Four of these, 400 a year, carry the drive wheel shafts of a transfer cart, each bolted to the outer face of a bracket plate. Taking that face as datum and outwards as positive, the plate is 18 mm thick with a 130 mm bore and four M16 threads on a 168 circle, at 45 degrees. A 60 x 110 x 28 spherical roller bearing lies from -4 to +24, or 1 mm further out where it floats. A 70 x 90 x 10 seal lies from -19 to -9; a turning collar begins at -21. A cover closes the outer end with four M6 screws on a 124 circle and holds the outer ring. The worst radial load is 20 kN. The bearing must be greased in place, and below the axis, near the floor, nothing may reach beyond a radius of 105 mm.

A thick ring with steps on both sides would waste much bar, and 400 a year pay for a pattern, so it is sand-cast in grey iron and turned all over. The bearing's seat is ground to H7.

A 129.9 spigot, 20 long, enters the plate and carries the radial load: 20 kN on 130 x 18 mm is 8.5 MPa. The bolts only clamp. The flange is 196 across and 28 thick, inside the 105 radius.

The 110 bore runs 32 deep from the outer face to a shoulder at -4. A fixed bearing is clamped against that shoulder by its cover; a floating one sits 1 mm clear of it and can move either way, so one casting serves both. From the inner end the seal is pressed against a 3 mm lip with an 82 opening, clear of the shaft.

Grease enters through an M8x1 nipple hole and a 7 mm drilling to the middle of the bearing's seat. It lies at 22.5 degrees, between the M16 and M6 holes.

The model, in CadQuery:

```python
"""Bearing housing. z = 0 is the wheel's middle and z points outwards; the plate's outer face, the brief's datum, lies at z = 92.
y points up, so the nipple lies above the axis. PLATE_T is the plate before 2 mm are faced off its outer side."""

import math
import cadquery as cq

PLATE_T = 20
CHEEK_U = 72
BEARING_OD = 110
BEARING_W = 28
BEARING_U = 88
SPIGOT_D, HOUSING_D, HOUSING_U, HOUSING_PCD = 130, 196, 120, 168
COVER_PCD = 124
NIPPLE_ANGLE = 22.5
CLEAR = {3: 3.4, 4: 4.5, 5: 5.5, 6: 6.6, 8: 9, 10: 11, 12: 13.5, 16: 17.5}
PITCH = {3: 0.5, 4: 0.7, 5: 0.8, 6: 1, 8: 1.25, 10: 1.5, 12: 1.75, 16: 2, 20: 2.5}


def polar(d, count, start=0):
    return [(d / 2 * math.cos(a), d / 2 * math.sin(a)) for a in (math.radians(start + 360 * k / count) for k in range(count))]


def tapped(d, depth):
    """A blind thread that runs down z from the origin, with the tap drill's length and point."""
    core = d - PITCH[d]
    drilled = depth + 3 * PITCH[d]
    return (
        cq.Workplane("XZ")
        .polyline([(0, 0), (d / 2, 0), (d / 2, -depth), (core / 2, -depth), (core / 2, -drilled), (0, -drilled - 0.3 * core)])
        .close()
        .revolve(360, (0, 0, 0), (0, 1, 0))
    )


spigot, flange, seal = SPIGOT_D / 2 - 0.05, CHEEK_U + PLATE_T, CHEEK_U + 11
housing = (
    cq.Workplane("XZ")
    .polyline([
        (45, CHEEK_U + 1), (46, CHEEK_U),
        (spigot - 1, CHEEK_U), (spigot, CHEEK_U + 1),
        (spigot, flange),
        (HOUSING_D / 2 - 1, flange), (HOUSING_D / 2, flange + 1),
        (HOUSING_D / 2, HOUSING_U - 1), (HOUSING_D / 2 - 1, HOUSING_U),
        (BEARING_OD / 2 + 1, HOUSING_U), (BEARING_OD / 2, HOUSING_U - 1),
        (BEARING_OD / 2, BEARING_U), (49, BEARING_U),
        (49, seal + 3), (41, seal + 3), (41, seal), (45, seal),
    ])
    .close()
    .revolve(360, (0, 0, 0), (0, 1, 0))
    .faces(">Z").workplane(origin=(0, 0, HOUSING_U))
    .pushPoints(polar(HOUSING_PCD, 4, 45))
    .hole(CLEAR[16])
)

cover_thread = tapped(6, 15)
for x, y in polar(COVER_PCD, 4):
    housing = housing.cut(cover_thread.translate((x, y, HOUSING_U)))

grease = cq.Workplane("YZ", origin=(HOUSING_D / 2, 0, BEARING_U + BEARING_W / 2))
nipple = grease.circle(8 / 2).extrude(-10)  # M8x1
duct = grease.circle(7 / 2).extrude(-((HOUSING_D - BEARING_OD) / 2 + 2), combine=False)
housing = housing.cut(nipple.union(duct).rotate((0, 0, 0), (0, 0, 1), NIPPLE_ANGLE))

result = housing
```
